- This piece stands on the front of a fighting robot's right foot and carries the free end of the ankle's roll axis. The drive's end is held by another piece.
- Datum: the roll axis, seen from the front; the foot's outer side is to the left.
- On the axis: a flanged ball bearing, 8 mm outside, flange on the front face.
- The sole's top lies 33.5 mm below the axis. A 4 mm square bar stands on it behind this piece, with M2 threads 31.5 mm below the axis: one 9 mm to the right, the others 0.5, 10, 19.5 and 29 mm to the left.
- The ankle block turns 1.4 mm behind the rear face.
- Load: up to 68 N on the bearing, in any direction.
- 40 a year, for a dry, flat floor.

Pushed fore and aft at the bearing, the piece bends like a short post clamped at the bar, so it needs its width at the foot. It is a flat plate of 1.5 mm aluminium: 44.5 mm wide at the sole, narrowing to a round head of 11.5 mm radius.

At the bar's top edge, 29.5 mm below the axis, it is still 42 mm wide. There 68 N gives 68 x 29.5 / (42 x 1.5² / 6) = 127 MPa, about half of what this aluminium bears before it yields.

The outline is laser-cut, and the bearing's seat is reamed to 7.99 mm with a lead-in at the front. Five countersunk M2 screws hold the foot of the plate to the bar. The lower edge rests on the sole, so weight doesn't hang on the screws.

The model, in OpenSCAD:

```openscad
// Front upright mirrored.

$fn = 96;

T = 1.5;                            // every plate but the sole
BAR = 4;                            // square corner bar
INSET = BAR / 2;                    // from a wall to the screws in its corner bar
M2_HOLE = 2.2;
SUNK_HEAD = 3;                      // JCIS 10-70 type 1 countersunk head, M2
LEAD_IN = 0.3;
BEARING_D = 8;
SEAT = BEARING_D - 0.01;            // reamed for a press fit
LOBE = 11.5;
UPRIGHT_H = 33.5;
UPRIGHT_TOE = 33;
FOOT_PITCH = 9.5;
UPRIGHT_ROW = [for (k = [0:4]) -9 + k * FOOT_PITCH];
UPRIGHT_SCREWS = [for (y = UPRIGHT_ROW) [y, INSET - UPRIGHT_H]];
eps = 0.01;

// Through the plate, with a 90 degree countersink in its top face.
module countersunk_hole(d, sink_d) {
    sink = (sink_d - d) / 2;
    translate([0, 0, -eps])
        cylinder(h = T + 2 * eps, d = d);
    translate([0, 0, T - sink])
        cylinder(h = sink + eps, r1 = d / 2, r2 = sink_d / 2 + eps);
}

// For M2 countersunk screws.
module sunk_holes(points) {
    for (p = points)
        translate(p)
            countersunk_hole(M2_HOLE, SUNK_HEAD);
}

// Reamed for MF83 bearings, with a lead-in on the flange's side.
module bearing_seats(points) {
    for (p = points)
        translate(p)
            countersunk_hole(SEAT, BEARING_D + 2 * LEAD_IN);
}

module upright_outline() {
    hull() {
        polygon([[-LOBE, -UPRIGHT_H], [UPRIGHT_TOE, -UPRIGHT_H], [0, 0]]);
        circle(r = LOBE, $fn = 192);
    }
}

module front_upright() {
    difference() {
        linear_extrude(height = T)
            upright_outline();
        bearing_seats([[0, 0]]);
        sunk_holes(UPRIGHT_SCREWS);
    }
}

mirror([1, 0, 0])
    front_upright();
```
